This part ties a robot vacuum's left drive wheel to the chassis floor, whose top is at z 14.5 (mm from the ground under the centre; x forward, y left). The wheel's swing arm, between y 106.7 and 145.7, turns on a 4 × 45 steel pin at x 63, z 21 and drops 26°. When up, its top is at z 54.2 over the axle (x 0, z 33) and pushes there with 10 N. The wheel is 66 across and 18 wide, centred at y 118. A motor 24.4 across, at x 46.5, z 46, rides on the arm and sticks out inward. At y 136 a tension spring, 6 across, pulls with 12 N between x −21, z 65.3 and a horn on the arm at x 66, z 69.5. A switch with holes 9.5 apart must sense the drop. The deck above, at z 75, needs a support. Three 2.9 screws come up through the floor, at x 74.2, y 108 and at x −39.2, y 110 and 138; a fourth comes down through the deck at x 52, y 116. Yearly need: 50,000.

One ABS moulding, open below, does all of this: a box with 2 mm walls, and an arch over the wheel that clears the tread by 1.3. The pivot pin is pressed through both side walls in 3.96 bores, so it is held at each end.

As the arm drops, the motor sweeps from x 58.7 back to 25. The inner wall is therefore notched from 23.5 to 59.5. A rib under the roof, almost over the axle, stops the arm at the top; the end of a slot in the roof stops its horn at the bottom. The switch sits on the roof, in reach of that horn.

The spring's loop lies round a 4 mm post, only 3.3 above the roof: 12 × 3.3 = 40 N·mm, about 7 MPa at its foot, low enough for a lasting load. A lip keeps the loop on, and two ribs stiffen the roof below. A tall boss carries the deck.

CAD program (FreeCAD, mm):

```python
"""Left wheel housing."""

import math
import FreeCAD as App
import Part
from FreeCAD import Vector

THIN = 1.8
RIB = 1.4
DRAFT, TAPER = 0.7, 0.6  # degrees, on walls and on core pins
SHUT_OFF = 3.5  # degrees, where the halves of a mould shut on each other
THIN_COVE = THIN / 2
RIB_COVE = RIB / 2
BOSS = 6
PILOT = 2.3
SMALL_BOSS = 4.6
SMALL_PILOT = 1.75
GRIP = 0.06
DECK_Z = 78
DECK_T = 3
DECK_UNDER = DECK_Z - DECK_T
SWITCH_HOLES = 9.5
FLOOR_TOP = 14.5
CASE_TOP = 14.5
SHIFT = 0.3
LAST_STAGE = (0.8, 12, 45)
WHEEL_R = 33
WHEEL_W = 18
WHEEL_Y = 118
AXLE, ARM_PIVOT, ARM_Y, ARM_DROP = (0, WHEEL_R), (63, 21), 128.5, 26
PIVOT_PIN = (4, 45)
HORN_W = 6
PEG_AT = (66, 69.5)
HOUSING_X, HOUSING_Y, HOUSING_Z, HOUSING_WALL = (-37, 72), (104.4, 148), 62, 2
HOUSING_SCREWS, HOUSING_POST = ((74.2, 108), (-39.2, 138), (-39.2, 110)), (52, 116)
MOTOR_NOTCH, DROP_SWITCH, CABLE_PEGS = (23.5, 59.5, 59), (32.2, 118), ((-23.5, 113.6), (-34.6, 108.3))
SPRING_Y = 136
SPRING_POST = (-21, 65.3)
SPRING_POST_D, POST_FLAT, POST_LIP, POST_LIP_Z = 4, 1.6, (3.1, 2.2), (1.8, 3.3)  # from its axis to its flat; reach and width of its lip, and its levels over the spring
FAR = 200


def tan(degrees):
    return math.tan(math.radians(degrees))


def tight(d):
    """The moulded seat that grips a pin or bush without straining by more than a hundredth."""
    return d - min(GRIP, d / 100)


def slab(x0, x1, y0, y1, z, r=0):
    """Outline of a rectangle at the level z, with its corners rounded by r."""
    if not r:
        return Part.makePolygon([Vector(x0, y0, z), Vector(x1, y0, z), Vector(x1, y1, z), Vector(x0, y1, z), Vector(x0, y0, z)])
    up = Vector(0, 0, 1)
    return Part.Wire([
        Part.makeLine(Vector(x0 + r, y0, z), Vector(x1 - r, y0, z)),
        Part.makeCircle(r, Vector(x1 - r, y0 + r, z), up, 270, 360),
        Part.makeLine(Vector(x1, y0 + r, z), Vector(x1, y1 - r, z)),
        Part.makeCircle(r, Vector(x1 - r, y1 - r, z), up, 0, 90),
        Part.makeLine(Vector(x1 - r, y1, z), Vector(x0 + r, y1, z)),
        Part.makeCircle(r, Vector(x0 + r, y1 - r, z), up, 90, 180),
        Part.makeLine(Vector(x0, y1 - r, z), Vector(x0, y0 + r, z)),
        Part.makeCircle(r, Vector(x0 + r, y0 + r, z), up, 180, 270),
    ])


def pad(x0, x1, y0, y1, start, end, r=0):
    """A block from the level start to end, narrowing by the draft."""
    inset = abs(end - start) * tan(DRAFT)
    far_end = slab(x0 + inset, x1 - inset, y0 + inset, y1 - inset, end, r - inset if r else 0)
    return Part.makeLoft([slab(x0, x1, y0, y1, start, r), far_end], True, True)


def pins(points, d, start, end, draft=DRAFT):
    """Round pins from the level start to end, narrowing by the draft."""
    height = abs(end - start)
    return [Part.makeCone(d / 2, d / 2 - height * tan(draft), height, Vector(x, y, start), Vector(0, 0, end - start)) for x, y in points]


def edges_at(part, z):
    return [edge for edge in part.Edges if abs(edge.BoundBox.ZMin - z) < 0.01 and abs(edge.BoundBox.ZMax - z) < 0.01]


def coved_pocket(x0, x1, y0, y1, mouth, floor, r):
    """A pocket with its corners and the edges of its floor rounded."""
    corner = r + 0.1 + abs(floor - mouth) * tan(DRAFT)
    room = pad(x0, x1, y0, y1, mouth, floor, corner)
    return room.makeFillet(r, edges_at(room, floor))


def standing(walls, foot, r):
    """Walls under a roof, with their feet rounded by r."""
    part = Part.makeCylinder(FAR, 1, Vector(0, 0, foot)).fuse(walls).removeSplitter()
    roots = sorted(edges_at(part, foot), key=lambda root: root.Length)[:-1]
    part = part.makeFillet(r, roots)
    return part.common(Part.makeCylinder(2 * FAR, FAR, Vector(0, 0, foot), Vector(0, 0, -1)))


def pilots(points, d, mouth, floor):
    """Cored holes for thread-forming screws, 0.1 wider than d at the mouth and d across 4.8 deep."""
    return pins(points, d + 0.1, mouth, floor, TAPER)


def tip_r(stage):
    module, pinion, teeth = stage
    return module * (teeth / 2 + 1 - SHIFT)


GEAR_ROOM = THIN + 0.8  # from the tips of the teeth to the outside of a case


def switch_holes(at):
    return [(at[0], at[1] + side * SWITCH_HOLES / 2) for side in (1, -1)]


HORN_STOP_X = ARM_PIVOT[0] + (PEG_AT[0] - HORN_W / 2 - ARM_PIVOT[0]) / math.cos(math.radians(ARM_DROP)) - (HOUSING_Z - ARM_PIVOT[1]) * tan(ARM_DROP)


def hump(grow):
    """The arch over the wheel, with its edges rounded."""
    y0, y1 = HOUSING_Y
    wheel = Part.makeCylinder(WHEEL_R + 1.3 + grow, y1 - y0, Vector(AXLE[0], y1, AXLE[1]), Vector(0, -1, 0))
    block = pad(-WHEEL_R, WHEEL_R, WHEEL_Y - WHEEL_W / 2 - 1.5 - grow, WHEEL_Y + WHEEL_W / 2 + 1 + grow, HOUSING_Z - THIN - 1 + grow, DECK_Z)
    part = wheel.common(block)
    return part.makeFillet(THIN_COVE + grow, [edge for edge in part.Edges if not isinstance(edge.Curve, Part.Line)])


def hook_finger():
    """Under the lip of the spring's hook."""
    (x, z), (reach, wide) = SPRING_POST, POST_LIP
    back, front, half = x - POST_FLAT, x - reach - 0.2, wide / 2 + 0.05
    top, foot = z + POST_LIP_Z[0], HOUSING_Z - THIN - 1
    flare = (top - foot) * tan(SHUT_OFF)
    return Part.makeLoft([
        slab(front - flare, back + (top - foot) * tan(DRAFT), SPRING_Y - half - flare, SPRING_Y + half + flare, foot),
        slab(front, back, SPRING_Y - half, SPRING_Y + half, top),
    ], True, True)


def make_left_wheel_housing():
    (x0, x1), (y0, y1), roof = HOUSING_X, HOUSING_Y, HOUSING_Z - THIN
    (post_x, post_z), (lip_reach, lip_w), (lip_low, lip_top) = SPRING_POST, POST_LIP, POST_LIP_Z
    part = pad(x0, x1, y0, y1, FLOOR_TOP, HOUSING_Z, 3)
    part = part.fuse(hump(THIN))
    part = part.fuse(pins(HOUSING_SCREWS, BOSS, FLOOR_TOP, FLOOR_TOP + 9)).removeSplitter()
    part = part.cut(coved_pocket(x0 + HOUSING_WALL, x1 - HOUSING_WALL, y0 + HOUSING_WALL, y1 - HOUSING_WALL, FLOOR_TOP, roof, THIN_COVE))
    part = part.cut(hump(0))
    part = part.cut(pilots(HOUSING_SCREWS, PILOT, FLOOR_TOP, FLOOR_TOP + 7.8))
    part = part.cut(pad(MOTOR_NOTCH[0], MOTOR_NOTCH[1], y0 - 2, y0 + 5, FLOOR_TOP, MOTOR_NOTCH[2]))
    part = part.cut(Part.makeCylinder(tight(PIVOT_PIN[0]) / 2, y1 - y0 + 2, Vector(ARM_PIVOT[0], y0 - 1, ARM_PIVOT[1]), Vector(0, 1, 0)))

    # The horn's slot ends the drop; a rib under the roof carries the robot on the arm
    slot_x, slot_y, slot_z = HORN_STOP_X - 0.05, ARM_Y - 0.5, roof - THIN_COVE
    part = part.cut(Part.makeBox(x1 - HOUSING_WALL - 0.6 - slot_x, SPRING_Y + 3.8 - slot_y, HOUSING_Z - slot_z, Vector(slot_x, slot_y, slot_z)))
    rib = pad(-4.5, -2.3, ARM_Y + 1.5, ARM_Y + CASE_TOP, roof, AXLE[1] + tip_r(LAST_STAGE) + GEAR_ROOM - 0.1)
    part = part.fuse(standing([rib], roof, THIN_COVE)).removeSplitter()

    # Round post for the spring's loop, with a lip that is moulded through a window between two ribs
    half = (RIB + 0.2) / 2
    ribs = [pad(x0 + 1.8, -3.5, y - half, y + half, roof, roof - 4.5) for y in (SPRING_Y - 3, SPRING_Y + 3)]
    part = part.fuse(standing(ribs, roof, RIB_COVE)).removeSplitter()
    part = part.fuse(pins([(post_x, SPRING_Y)], SPRING_POST_D, HOUSING_Z, post_z + lip_top))
    part = part.fuse(Part.makeBox(lip_reach, lip_w, lip_top - lip_low, Vector(post_x - lip_reach, SPRING_Y - lip_w / 2, post_z + lip_low))).removeSplitter()
    part = part.cut(hook_finger())

    # Bosses for the drop switch and the deck; pegs that guide cables only on the right wheel's housing, the mirror image of this one
    part = part.fuse(pins(switch_holes(DROP_SWITCH), SMALL_BOSS, roof, HOUSING_Z - 7.5))
    part = part.cut([Part.makeCylinder(SMALL_PILOT / 2, 7.5, Vector(x, y, HOUSING_Z - 7.5)) for x, y in switch_holes(DROP_SWITCH)])
    part = part.fuse(pins([HOUSING_POST], BOSS, HOUSING_Z, DECK_UNDER))
    part = part.cut(pilots([HOUSING_POST], PILOT, DECK_UNDER, HOUSING_Z))
    part = part.fuse(pins(CABLE_PEGS, 2.4, HOUSING_Z, HOUSING_Z + 7))
    return part.removeSplitter()


result = make_left_wheel_housing()
Part.show(result)
```
